The iron casing of a dry vacuum pump has open gas pockets along its top. One part must close them and carry the upright inlet pipe. We need 1,000 a year.

Sizes are in mm, with x from the gear end of the casing (210 long), y from its middle line and z from its flat top.

- Pockets: 24 wide between x 11 and 136.5, and 40 wide from x 142 to 198, where the gas enters.
- The casing brings an O-ring in a groove 2.6 wide, whose middle line is 201 x 54 about x 105, and M5 threads at x 15, 75, 135 and 195, y ±35.
- Inlet pipe: stainless 304, 50 outside, 47 inside, at x 170. With its flange it ends at z 98, where a foreline may pull with 50 N from any side.
- Coolers begin at y ±50. A cold plate lies above, from z 18 up.
- Inside: vacuum, process gas and water vapour, up to 110 °C.

A flat plate is enough, because the casing holds both the pockets and the seal groove. It is laser cut from 304, which stands the vapour and welds to the pipe, and then milled.

At 209 x 98 mm it stays 0.5 mm inside the casing's ends and 1 mm clear of each cooler. It is 8 mm thick, so with 5 mm screw heads it reaches z 13, under the cold plate at 18. Atmosphere hardly loads it: even a 40 mm span gives 0.1 x 40² / 8 x 6 / 8² = 1.9 MPa.

The pipe stands in a socket 50.2 mm wide and 4 mm deep, which places it for welding. Below the socket the hole is 47 mm, flush with the pipe's bore, and its edge stays 2.2 mm inside the seal groove. The foreline's pull makes 50 N x 98 mm = 4.9 N m, or about 70 N across screws 70 mm apart.

The model, in build123d:

```python
"""Top plate. Here x 0 lies 100 from the casing's gear end, so x 70 is the brief's x 170."""

from build123d import *

DOWN = (Align.CENTER, Align.CENTER, Align.MAX)
SIDES = (-1, 1)
CLEAR = {3: 3.4, 4: 4.5, 5: 5.5, 6: 6.6, 8: 9}
STAGE_WIDTHS, PARTITIONS, END_WALL = (70, 32, 18, 12, 10), (16, 14, 14, 14), 10  # the first stage sweeps 2,000 L/min, the last 286
CASING_X1 = 110
CASING_L = sum(STAGE_WIDTHS) + sum(PARTITIONS) + END_WALL
CASING_X = CASING_X1 - CASING_L / 2
STAGES = [(CASING_X1 - sum(STAGE_WIDTHS[:k + 1]) - sum(PARTITIONS[:k]), w) for k, w in enumerate(STAGE_WIDTHS)]  # start, width
LAND_W = 96
INLET_X = 70
OUTLET_X = STAGES[-1][0] + STAGE_WIDTHS[-1] / 2
LID = (CASING_L - 1, LAND_W + 2)
LID_R = 5
LID_T = 8
LID_SCREW_Y = 35
LID_XS = [OUTLET_X + 60 * k for k in range(4)]
LID_SCREWS = [(x, s * LID_SCREW_Y) for x in LID_XS for s in SIDES]
INLET_D = 50
INLET_SOCKET = 4
PIPE_WALL = 1.5


def drill(d, depth, plane, places=((0, 0),)):
    """Holes that go into the face on that plane."""
    with Locations(plane), Locations(*places):
        Cylinder(d / 2, depth, align=DOWN, mode=Mode.SUBTRACT)


def closing_plate():
    with BuildPart() as part:
        with BuildSketch(), Locations((CASING_X, 0)):
            RectangleRounded(*LID, LID_R)
        extrude(amount=LID_T)
        drill(CLEAR[5], LID_T, Plane.XY.offset(LID_T), LID_SCREWS)
    return part.part


with BuildPart() as part:
    add(closing_plate())
    drill(INLET_D - 2 * PIPE_WALL, LID_T, Plane.XY.offset(LID_T), [(INLET_X, 0)])
    drill(INLET_D + 0.2, INLET_SOCKET, Plane.XY.offset(LID_T), [(INLET_X, 0)])

result = part.part
```
